In each big joint of a robot arm (1,800 a year) this piece holds the stator, centres the motor shaft on the reducer, keeps the reducer's grease out of the motor and leads the winding's heat away, against a motor torque of about 2 N m at peak. It stands in a Ø108 housing on a bulkhead 9 mm thick with a Ø64 bore; from the bulkhead's rear face, the Ø85 stator stack lies at 8.5 to 28.5 mm with Ø54 to Ø82 end windings 6 mm longer each way, the shaft's Ø37 × 7 front bearing at −2 to 5 with 1 mm for a spring washer before it, and a 25 × 32 × 4 lip seal at −7.2 to −3.2. The rear bearing's plate lands at 36.5 mm and is centred by a Ø84.99 pilot, 1.5 mm long, in the bore that holds the stator; six M4 screws on Ø95 pass through to the bulkhead, four M5 posts on Ø96 screw in, and a 5.3 mm cable and the motor leads must get by on one side.

Everything here is concentric, so it is a turned part, in 6061 for its heat conduction. A Ø63.99 pilot enters the bulkhead and centres the shaft on the reducer. A groove in it, 2 mm wide and Ø61.7 at the bottom, squeezes a 1.5 mm O-ring by 23%, which closes the outside of the grease room; the lip seal closes the inside.

The front end winding reaches lower than the top of the bearing's seat. I sink a trough 3 mm deep for it, with 0.5 mm to spare, and 2 mm of floor remains over the bulkhead.

The wall round the stator is 10.5 mm, enough for the long screws and the M5 threads. On one side it is cut flat, 46 mm from the axis. That opens 8 mm to the housing for the cable and still leaves 3.5 mm round the stator. A 14 mm notch in the flat lets the motor leads out.

The model, in FreeCAD:

```python
"""Large motor carrier. z runs along the motor's axis to the rear; the bulkhead's rear face is at z = -15."""

import math
import FreeCAD as App
import Part
from FreeCAD import Vector

CENTRE_PLAY = 0.01  # gauged to H6/h5: the pilots that centre the wave generator and the output encoder
LEAD, EDGE = 0.5, 0.3  # lead-in chamfer, broken edge
PITCH = {2: 0.4, 2.5: 0.45, 3: 0.5, 4: 0.7, 5: 0.8, 6: 1}
CLEAR = {2.5: 2.9, 3: 3.4, 4: 4.5, 5: 5.5}
PILOT_GROOVE = 2
PILOT_GROOVE_DEPTH = 1.15
WASHER_GAP = 1
WINDING_GAP = 0.5  # round the motor's end windings

post_r, post_angles, post_m = 48, (45, 135, 225, 315), 5
deck_thick, deck_bore = 9, 64
bolt_m = 4
gear_z, gear_length = -61, 37
stator_d, stator_bore, stack_z, stack, winding = 85, 52, -6.5, 20, 6
shaft_d, bearing_d, bearing_width = 25, 37, 7
seal_d, seal_width, front_bearing_z = 32, 4, -17
carrier_d, carrier_top, carrier_flat = 106, 21.5, 46
plate_top, lead_notch = 26, 14
stay_r, stay_angles = 47.5, (30, 90, 150, 210, 270, 330)
board_stud = 15

# the stack along the axis, from the output to the cap
spline_z = gear_z + gear_length
deck_z = spline_z + deck_thick
floor_z = front_bearing_z + bearing_width
trough_z = stack_z - winding - WINDING_GAP
pilot_ring_z = (spline_z + deck_z) / 2
washer_z = front_bearing_z - WASHER_GAP


def around(r, angle, z=0):
    return Vector(r * math.cos(math.radians(angle)), r * math.sin(math.radians(angle)), z)


def ring_of(r, angles, z=0):
    return [around(r, a, z) for a in angles]


def broken(corners):
    """The points of an outline whose corners are (radius, z) or (radius, z, chamfer)."""
    points = []
    for k, (r, z, *size) in enumerate(corners):
        if size:
            for other in (corners[k - 1], corners[(k + 1) % len(corners)]):
                share = size[0] / math.dist((r, z), other[:2])
                points.append(Vector(r + (other[0] - r) * share, 0, z + (other[1] - z) * share))
        else:
            points.append(Vector(r, 0, z))
    return points


DRILL_PAST = 1.6


def blind_hole(d, depth):
    """A tapped hole and the drilled hole under it."""
    thread = Part.makeCylinder(d / 2, depth, Vector(0, 0, -depth))
    drilled = Part.makeCylinder((d - PITCH[d]) / 2, depth + DRILL_PAST, Vector(0, 0, -depth - DRILL_PAST))
    return thread.fuse(drilled)


seal_z = washer_z - 0.2 - seal_width

# Diameter and lower side of the groove for the carrier's O-ring
groove_d, groove_z = deck_bore - 2 * PILOT_GROOVE_DEPTH, pilot_ring_z - PILOT_GROOVE / 2

post_thread = board_stud - (plate_top - carrier_top) + 1.5

tip, pilot, lip, r = spline_z + 0.5, (deck_bore - CENTRE_PLAY) / 2, shaft_d / 2 + 1, stator_d / 2
carrier_outline = [
    (lip, tip, EDGE), (pilot, tip, LEAD),
    (pilot, groove_z), (groove_d / 2, groove_z), (groove_d / 2, groove_z + PILOT_GROOVE), (pilot, groove_z + PILOT_GROOVE),
    (pilot, deck_z), (carrier_d / 2, deck_z, 1), (carrier_d / 2, carrier_top, EDGE), (r, carrier_top, EDGE),
    (r, stack_z), (r - 1, stack_z),
    # the trough that takes the front end winding
    (r - 1, trough_z), (stator_bore / 2, trough_z), (stator_bore / 2, floor_z),
    (bearing_d / 2, floor_z, LEAD), (bearing_d / 2, washer_z),
    (seal_d / 2, washer_z, EDGE), (seal_d / 2, seal_z), (lip, seal_z)]

points = broken(carrier_outline)
profile = Part.Face(Part.makePolygon(points + points[:1]))
carrier = profile.revolve(Vector(0, 0, 0), Vector(0, 0, 1), 360)

# the cable way
carrier = carrier.cut(Part.makeBox(20, 120, 60, Vector(carrier_flat, -60, -30)))

# the motor's leads leave here
carrier = carrier.cut(Part.makeBox(12, lead_notch, 20, Vector(carrier_flat - 6, -lead_notch / 2, stack_z + stack)))

holes = [Part.makeCylinder(CLEAR[bolt_m] / 2, 60, p) for p in ring_of(stay_r, stay_angles, -30)]
holes += [blind_hole(post_m, post_thread).translated(p) for p in ring_of(post_r, post_angles, carrier_top)]
carrier = carrier.cut(holes)

result = carrier.removeSplitter()
Part.show(result)
```
